Design the fixed body of an underwater thruster motor for sandy salt water to 100 m; 3,000 a year. Heights in mm from the mounting face.

- Bracket: flat, four M4 screws on a 30 circle, entering 4 to 6.
- Two bearings, 8 × 16 × 5, at 3.5 to 8.5 and 42 to 47. 88 N pushes the upper one down or the lower one up. Water must reach the space between them.
- Shaft clip: 14 across, down to 2.1.
- Wound core: bore 19 with a flat 9.1 from the axis, height 17 to 41.85, torque 1.4 N m.
- Coil ends: down to 9.4, within 38 across. Resin is poured round them.
- Three splices, 4.3 thick, 5 apart, at height 7, 14.8 to 21.4 from the axis. Their leads, already attached, leave through a grommet with a neck 17.4 × 8.
- Rotor: 50 across, from 13.5 up; its skirt, bore 45.4, spans 14 to 16. Sand grains that would jam in the 0.35 gap behind it must stay out.

Both bearing seats and the core's seat must run true, so body and tube are one piece of 6061, turned in two set-ups, milled and anodised. A casting would need the same turning.

The tube is 18.92 mm across, leaving 0.04 mm for glue. The torque loads that glue with only 0.10 MPa, and a flat clocks the core. A 14 mm bore between the seats leaves a shoulder for each bearing, so both thrusts end on metal. Two flutes beside the lower bearing and a groove in the mounting face let water in and out.

The top face stands at 13, 0.5 mm under the rotor. A 45 mm lip rises to 15.5 inside the skirt with 0.2 mm round it, so it stops grains that would jam in 0.35 mm. Sand finer than 0.2 mm gets in, but passes through the wider gap. The pocket inside the lip holds the resin, which must also fill the lead notch up to 15.5, since the notch cuts the lip away there.

The M4 holes are blind, 8.1 deep below a floor at 9. They need a flat-bottomed drill: the usual 118° point is 1 mm long and would break through the 0.9 mm that is left. The lead notch is open above, so the core comes down with its leads on. A 17 mm recess clears the clip.

The model, in build123d:

```python
"""Base."""

from functools import cache
from build123d import *

CAN_D = 50
BASE_H = 13
FOOT_CHAMFER = 2
SEAM_CHAMFER = 0.15
LEAD_IN = 0.3
BEARING_D = 16
BEARING_W = 5
FLOOR = 9
POCKET_D = 43  # holds the coils' ends and the resin
LIP_D, LIP_H = 45, 2.5  # runs in the rotor's end ring, and centres the potting sleeve
HUB_D = 20.5  # its top is the core's shoulder
CORE_BORE, CORE_FLAT = 19, 9.1  # the flat, measured from the axis, clocks the core; the glue carries the torque
GLUE_GAP, FLAT_PLAY = 0.04, 0.08  # a side; the glue fills both
TUBE_D = CORE_BORE - 2 * GLUE_GAP
TUBE_FLAT = CORE_FLAT - FLAT_PLAY
TUBE_TOP, TUBE_BORE = 47, 14
NOSE_D = 18  # round the front bearing the tube steps down inside the flat, so that the seat's wall is even
RECESS_D, RECESS_H = 17, 3.5  # keeps the circlip above the mounting face
MOUNT_THREAD, MOUNT_CIRCLE, MOUNT_HOLES, MOUNT_ANGLE = 4, 30, 4, 45  # M4, blind; the vehicle's screws enter 4 to 6, with thread lock
MOUNT_CORE, MOUNT_TAPPED, MOUNT_DRILLED, MOUNT_SINK = 3.3, 7, 8.1, 4.6
BEARING_SEAT = BEARING_D - 0.01  # a light press fit, ISO class M6
FLUTE_W, FLUTE_R, FLUTE_TOP = 3, 7.8, 10  # two flutes past the rear bearing flood and drain the tube, so that no pressure stands on the seals
DRAIN_H = 1  # a groove in the mounting face keeps them open under a bracket
FRONT_Z = TUBE_TOP - BEARING_W
REAR_TOP = RECESS_H + BEARING_W
LIP_TOP = BASE_H + LIP_H
CORE_Z = 17
LEAD_Z = 7
EXIT_W, EXIT_H, EXIT_Y, EXIT_CORNER = 17, 8, 16, 2  # notch through the wall, open above, so that the leads come down with the core
WELL_CORNER = 5  # between notch and hub the splices lie in a well of the floor
EXIT_Z = LEAD_Z - EXIT_H / 2
GROMMET_FACE = 26.5


def rims(builder, *circles):
    """The round edges about the z axis, each given as (diameter, height)."""
    return [e for e in builder.edges().filter_by(GeomType.CIRCLE) for d, z in circles
            if abs(2 * e.radius - d) < 1e-4 and (e.arc_center - Vector(0, 0, z)).length < 1e-4]


def half_section(*corners):
    """A section to revolve about z, from corners (diameter, height)."""
    return Face(Wire.make_polygon([(d / 2, 0, z) for d, z in corners]))


@cache
def lead_channel():
    """The way of the leads, from the hub out through the wall."""
    with BuildPart() as channel:
        with BuildSketch(Plane.XY.offset(EXIT_Z)) as well:
            Rectangle(EXIT_W, EXIT_Y + WELL_CORNER, align=(Align.CENTER, Align.MIN))
            Circle(HUB_D / 2, mode=Mode.SUBTRACT)
            fillet(well.vertices(), WELL_CORNER)
        extrude(amount=LIP_TOP - EXIT_Z)
        with BuildSketch(Plane.XZ.offset(-EXIT_Y)) as notch:
            with Locations((0, EXIT_Z)):
                Rectangle(EXIT_W, LIP_TOP - EXIT_Z, align=(Align.CENTER, Align.MIN))
            fillet(notch.vertices().group_by(Axis.Y)[0], EXIT_CORNER)
        extrude(amount=EXIT_Y - GROMMET_FACE)
    return channel.part


@cache
def make_base():
    channel, nose_z = lead_channel(), FRONT_Z + (TUBE_D - NOSE_D) / 2
    with BuildPart() as base:
        revolve(half_section(
            (RECESS_D, 0), (CAN_D, 0), (CAN_D, BASE_H), (LIP_D, BASE_H), (LIP_D, LIP_TOP), (POCKET_D, LIP_TOP), (POCKET_D, FLOOR),
            (HUB_D, FLOOR), (HUB_D, CORE_Z), (TUBE_D, CORE_Z), (TUBE_D, FRONT_Z), (NOSE_D, nose_z), (NOSE_D, TUBE_TOP),
            (BEARING_SEAT, TUBE_TOP), (BEARING_SEAT, FRONT_Z), (TUBE_BORE, FRONT_Z), (TUBE_BORE, REAR_TOP), (BEARING_SEAT, REAR_TOP),
            (BEARING_SEAT, RECESS_H), (RECESS_D, RECESS_H)), Axis.Z)
        chamfer(rims(base, (CAN_D, 0)), FOOT_CHAMFER)
        chamfer(rims(base, (CAN_D, BASE_H)), SEAM_CHAMFER)
        chamfer(rims(base, (RECESS_D, 0), (BEARING_SEAT, RECESS_H), (BEARING_SEAT, TUBE_TOP), (NOSE_D, TUBE_TOP), (LIP_D, LIP_TOP)), LEAD_IN)
        with Locations((TUBE_FLAT, 0, CORE_Z)):  # the flat that clocks the core
            Box(TUBE_D, TUBE_D, TUBE_TOP, align=(Align.MIN, Align.CENTER, Align.MIN), mode=Mode.SUBTRACT)
        with Locations(Plane.XY.reverse()), PolarLocations(MOUNT_CIRCLE / 2, MOUNT_HOLES, MOUNT_ANGLE):
            CounterSinkHole(MOUNT_THREAD / 2, MOUNT_SINK / 2, MOUNT_TAPPED, 90)
            Hole(MOUNT_CORE / 2, MOUNT_DRILLED)
        with BuildSketch():  # flutes
            SlotCenterToCenter(2 * FLUTE_R, FLUTE_W)
        extrude(amount=FLUTE_TOP, mode=Mode.SUBTRACT)
        Box(FLUTE_W, CAN_D / 2, DRAIN_H, align=(Align.CENTER, Align.MIN, Align.MIN), mode=Mode.SUBTRACT)
        add(channel, mode=Mode.SUBTRACT)
    return base.part


result = make_base()
```
